Through a round window with 84 mm of clear view, staff must see red while a circuit breaker is closed and only the green sheet behind once it is open. The indicator rides on a block on the pull rod, whose top lies 18 mm above the rod's axis and has two M5 threads 24 mm apart along the rod; the window's centre lies 106 mm above that axis, its seal ends 74 mm in front of it, and the green sheet begins 55 mm in front. On opening, the rod carries everything 108 mm sideways at about 3 m/s and stops with an estimated 150 m/s²; the place is a vented outdoor beam, and the yearly need is 400.

The view is 84 mm wide and the travel 108 mm, so the flag may be between 84 and 132 mm wide. I make it 102 mm. Closed, it covers the view with 9 mm to spare on each side; open, its edge stands 15 mm clear.

It is an angle of 2 mm DC01 sheet, laser-cut and folded once, which needs no tool at 400 a year. The upright's front lies 67 mm before the rod's axis. That leaves 7 mm to the window's seal and 10 mm to the green sheet, so it touches neither as it flies past. It rises 139 mm from the block, 9 mm above the view.

The foot reaches back over the block and has two 5.5 mm holes, which allow a little adjustment. The flag weighs 0.35 kg, so stopping it takes 0.35 × 150 = 53 N. This acts along the upright's plane, where sheet is stiff.

Red powder coating gives the signal and keeps off rust.

CAD program (OpenSCAD, mm):

```openscad
// Position flag. It rides on the pull rod and fills the window only while the contacts are closed.
// The origin lies on the block's top, 18 mm above the rod's axis; x runs along the rod, and the window is toward -y.

$fn = 96;

PLATE_T = 15;
LEG_L = 1560;
BEAM_H = 260;
BEAM_Z = LEG_L + 2 * PLATE_T;
BEAM_TOP = BEAM_Z + BEAM_H;
WINDOW_Z = 1760;
WINDOW_D = 102;
SHEET = 2;
STROKE = 120;
ROD_Y = -105;
SHAFT_X = -90;
SHAFT_DROP = 124;
INNER_R = 100;
OUTER_R = 90;
POLE_HALF = asin(STROKE / 2 / INNER_R);
POLE_SHAFT = [SHAFT_X, BEAM_TOP - SHAFT_DROP];
OUTER_PIN = polar(OUTER_R, POLE_HALF - 90, POLE_SHAFT);
FLAG_Y = -172;
FLAG_BLOCK = 36;
FLAG_SCREW_X = [-12, 12];
eps = 0.01;

top = WINDOW_Z + WINDOW_D / 2 - OUTER_PIN[1] - FLAG_BLOCK / 2;

function polar(radius, angle, about = [0, 0]) =
    about + radius * [cos(angle), sin(angle)];

// The section of a sheet with one square bend: "back" is the upright's face toward the window, "front" the end of the foot behind it.
module folded(thickness, radius, back, front, height) {
    outside = radius + thickness;
    centre = [back + outside, outside];
    step = 360 / $fn;
    polygon(concat(
        [[back, height]],
        [for (a = [180 : step : 270]) polar(outside, a, centre)],
        [[front, 0], [front, thickness]],
        [for (a = [270 : -step : 180]) polar(radius, a, centre)],
        [[back + thickness, height]]
    ));
}

// Holes that go down from their places.
module drill(diameter, depth, places) {
    for (place = places)
        translate(place - [0, 0, depth + eps])
            cylinder(d = diameter, h = depth + 2 * eps);
}

difference() {
    rotate([90, 0, 90])
        linear_extrude(WINDOW_D, center = true)
            folded(SHEET, SHEET, FLAG_Y - ROD_Y, 15, top);
    drill(5.5, SHEET, [for (x = FLAG_SCREW_X) [x, 0, SHEET]]);
}
```
